A ball screw moves each head along the beam. This block holds the screw's fixed end. Datum: the screw's axis, and the block's face toward the nut.

- Bearings: a matched pair, 19 mm outside, 12 mm wide together, clamped by a 34 × 21 × 5 mm keeper with two M3 threads 25.6 mm apart. Only the outer rings may be clamped.
- Beam: a machined pad 22 mm from the axis, 6 mm thick, reached by screws from behind.
- Pulley: 30 mm across, starting 25 mm beyond the datum face, with a 40 N belt load toward the pad.
- Nut: its 40 mm flange, with flats 30 mm apart that face the sides, arrives at the end of travel and must meet a bought buffer, 8 × 4 mm with an M3 stud.
- Room round the axis: 25 mm to each side, 30 mm away from the pad.

Peak thrust is 560 N either way. The fitter must not need shims. 200 a year.

To avoid shims, the distance from bearing bore to base must come from machining. I mill the block from 6061-T6, with the seat, step and outline in one set-up.

It is an L: a 13.4 mm bearing wall and an 11 mm foot that runs on to 24 mm, just short of the pulley. The open step leaves room for the keeper and the screw's lock nut.

The 19 mm seat ends at a 2 mm lip with a 15 mm bore, which touches only the outer ring. The bearings end at 2 + 12 = 14 mm, so they stand 0.6 mm proud and the keeper always bears on them.

Thrust tips the block with 560 N × 22 mm = 12.3 N m. Four M4 threads in two rows 14 mm apart take it, at about 440 N a screw. Two 4 mm dowel holes set the line.

The buffer's thread is 16 mm off the axis. The buffer then spans radii of 12 to 20 mm, clear of the screw and under the flange.

CAD program (FreeCAD, mm):

```python
"""X bearing block. Carries an X screw's fixed bearing pair; its base is toward +y."""

import FreeCAD as App
import Part
from FreeCAD import Vector

BACK = Vector(0, 1, 0)
UP = Vector(0, 0, 1)
DOWN = Vector(0, 0, -1)


def both(half, middle=0):
    return middle - half, middle + half


def grid(x, y, z):
    """Every point that these coordinates give; each is one value or several."""
    xs, ys, zs = (c if isinstance(c, (tuple, list)) else (c,) for c in (x, y, z))
    return [Vector(px, py, pz) for px in xs for py in ys for pz in zs]


PITCH = {2: 0.4, 3: 0.5, 4: 0.7, 5: 0.8, 6: 1, 10: 1}
CLEARANCE = {2: 2.4, 3: 3.4, 4: 4.5, 5: 5.5}
COUNTERSINK = 2.24  # ISO 10642 head, in thread diameters
LEAD_IN = 0.5
BEARING_D, BEARING_W = 19, 6  # each bearing of the pair, an angular-contact 79M8
DOWEL_SLIP = 0.02
BUFFER_STUD = 6
MOUNT_W = {42: 42, 57: 58}
MOUNT_BASE = {42: 22, 57: 45}
MOUNT_TOP = {42: 21, 57: 28}
MOUNT_LIP, BEARING_NIP = 2, 0.6  # the bearing pair stands on the lip, and even the narrowest pair of ISO 492 is proud of its seat under the keeper
KEEPER_AT = MOUNT_LIP + 2 * BEARING_W
MOUNT_BEARING_WALL = KEEPER_AT - BEARING_NIP
MOUNT_WINDOW = 11
BUFFER_OFFSET = {42: -16, 57: 24}
KEEPER_BORE = 15
KEEPER_SCREWS = grid(both(12.8), 0, 0)
BEARING_BLOCK_L = 24
BEARING_BLOCK_FEET, BEARING_BLOCK_DOWELS = (grid(x, MOUNT_BASE[42], both(7, BEARING_BLOCK_L / 2)) for x in (both(8), 0))


def block(x, y, z):
    """A box between limits."""
    return Part.makeBox(x[1] - x[0], y[1] - y[0], z[1] - z[0], Vector(x[0], y[0], z[0]))


def hole(body, points, way, d, depth, mouth=0):
    """Holes into the face that looks along way."""
    inward = way * -1
    for p in points:
        body = body.cut(Part.makeCylinder(d / 2, depth, p, inward))
        if mouth:
            body = body.cut(Part.makeCone(mouth / 2, d / 2, (mouth - d) / 2, p, inward))
    return body


def seat(body, points, way, d, depth):
    return hole(body, points, way, d, depth, d + 2 * LEAD_IN)


def tapped(body, points, way, m, depth):
    """A blind thread, drilled two pitches deeper."""
    body = hole(body, points, way, m, depth)
    return hole(body, points, way, m - PITCH[m], depth + 2 * PITCH[m])


def countersunk(body, points, way, m, depth):
    return hole(body, points, way, CLEARANCE[m], depth, COUNTERSINK * m)


def fixed_bearing_seat(body, size):
    """The bearing pair's seat and lip, with the holes for its keeper's screws and for a buffer."""
    body = seat(body, [Vector(0, 0, MOUNT_BEARING_WALL)], UP, BEARING_D, MOUNT_BEARING_WALL - MOUNT_LIP)
    body = hole(body, [Vector(0, 0, 0)], DOWN, KEEPER_BORE, MOUNT_LIP)
    body = countersunk(body, KEEPER_SCREWS, DOWN, 3, MOUNT_BEARING_WALL)
    return tapped(body, [Vector(0, BUFFER_OFFSET[size], 0)], DOWN, 3, BUFFER_STUD + 1)


part = block(both(MOUNT_W[42] / 2), (-MOUNT_TOP[42], MOUNT_BASE[42]), (0, BEARING_BLOCK_L))
part = part.cut(block(both(MOUNT_W[42]), (-MOUNT_TOP[42], MOUNT_WINDOW), (MOUNT_BEARING_WALL, BEARING_BLOCK_L)))
part = fixed_bearing_seat(part, 42)
part = tapped(part, BEARING_BLOCK_FEET[::2], BACK, 4, 9.5)
part = hole(part, BEARING_BLOCK_FEET[1::2], BACK, 4, MOUNT_BASE[42] - MOUNT_WINDOW)
part = seat(part, BEARING_BLOCK_DOWELS, BACK, 4 + DOWEL_SLIP, 7)

result = part.removeSplitter()
Part.show(result)
```
